Stretch film on a pallet wrapping robot is drawn out between two rubber-covered rollers. This is the core under the rubber, 3,000 a year.
- The film is 500 mm wide and the roller has the same length.
- Over the rubber the roller measures 80 mm. The rubber should be at least 4 mm thick and is vulcanised on in a hot mould.
- The core is carried on a 20 mm steel shaft by two steel discs, cut to suit its bore and welded in 8 mm from each end.
- Film pulls with up to 180 N on each side of the roller, so 360 N spread over the length. The drive torque is 11 N m and the speed up to 214 rpm.
- The roller may not bow by more than 0.1 mm, or the film runs off.

Vulcanising heat and welded discs both point to steel. A drawn tube of 70 mm outside with a 3 mm wall leaves 5 mm for the rubber and is bought in that size, so the only work is sawing it to 500 mm.

Stiffness is ample. The tube's second moment is about 355,000 mm⁴, and 360 N spread over 500 mm bows it by less than 0.01 mm, a tenth of the limit. The wall gives the disc welds enough metal to bite on without burning through.

There are no grooves, holes or steps. The rubber grips the whole plain outside.

The part in CadQuery (millimetres):

```python
"""Roller tube."""

import cadquery as cq

ROLLER_TUBE = (70, 3)
ROLLER_H = 500

d, wall = ROLLER_TUBE

result = cq.Workplane("XY").circle(d / 2).circle(d / 2 - wall).extrude(ROLLER_H)
```
